- Two of these carry the feet of a tubular hoop from which a patient of up to 150 kg hangs; 60 a year.
- Inboard neighbour: a 6 mm steel side plate, part of a welded frame. Its hole is 30 mm round, with a flat 12.1 mm from the centre, on the side toward the hoop's top and square to the leaning foot.
- Hoop foot: stainless tube 32 x 4 mm, square to the socket's axis, with its centreline 70 mm outboard of the plate. It has a 9 mm cross hole, 16 mm above its end, in line with the socket's axis.
- The hoop leans 35° forward of the bed, and this angle must come right without measuring.
- Load: 750 N on each foot, which also twists the socket with 240 N m.
- The hoop must come off for transport.

The load is mostly twist, and the part ends in a weld, so I turn it from S355 bar: 50 mm across and 96 mm long outside the plate. At 240 N m the solid bar sees only 10 MPa. The diameter is there for the hoop's bore, which leaves 8.7 mm of wall on either side.

A 29.8 mm spigot, 6 mm long, fills the plate's hole. Its flat, 12 mm from the axis, sets the lean. Flat and cross bore are milled in one set-up, so the angle between them doesn't depend on a second clamping.

The bore is 32.6 mm, for easy entry, and blind: its floor carries the tube's end. An M8 screw from the outer end passes the tube's cross hole into a thread beyond it, and holds the hoop in. The socket is coated with the frame.

The part in CadQuery (millimetres):

```python
"""Hoop socket. z runs outboard from the side plate's inboard face, y up the hoop's foot."""

import cadquery as cq

CLEAR = {3: 3.4, 4: 4.5, 5: 5.5, 6: 6.6, 8: 9, 10: 11, 16: 17.5}  # ISO 273 clearance holes
RAIL_X = 325
RAIL_IN = RAIL_X - 20
CHEEK_T = 6
HOOP_HALF = 375
HOOP_SEAT = 16
SOCKET_D = 50
SOCKET_BORE, SOCKET_FLAT = 32.6, 12  # the flat sets the lean; both sockets are welded with the hoop in them

HOOP_SOCKET = [(29.8, CHEEK_T), (SOCKET_D, HOOP_HALF + 26 - RAIL_IN)]

seat = HOOP_HALF - RAIL_IN + CHEEK_T
lead = 1
(spigot_d, spigot_length), (body_d, body_length) = HOOP_SOCKET
spigot_r, body_r = spigot_d / 2, body_d / 2
top = spigot_length + body_length

socket = (
    cq.Workplane("XZ")
    .polyline(
        [
            (0, 0),
            (spigot_r - lead, 0),
            (spigot_r, lead),
            (spigot_r, spigot_length),
            (body_r - lead, spigot_length),
            (body_r, spigot_length + lead),
            (body_r, top - lead),
            (body_r - lead, top),
            (0, top),
        ]
    )
    .close()
    .revolve(360, (0, 0, 0), (0, 1, 0))
)

flat = cq.Workplane("XY", origin=(0, SOCKET_FLAT, 0)).box(
    SOCKET_D, SOCKET_D - SOCKET_FLAT, CHEEK_T, centered=(True, False, False)
)
bore = cq.Workplane("XZ", origin=(0, -HOOP_SEAT, seat)).circle(SOCKET_BORE / 2).extrude(-SOCKET_D)
clearance = cq.Workplane("XY", origin=(0, 0, seat)).circle(CLEAR[8] / 2).extrude(30)
screw = cq.Workplane("XY", origin=(0, 0, seat)).circle(8 / 2).extrude(-36)

result = socket.cut(flat).cut(bore).cut(clearance).cut(screw)
```
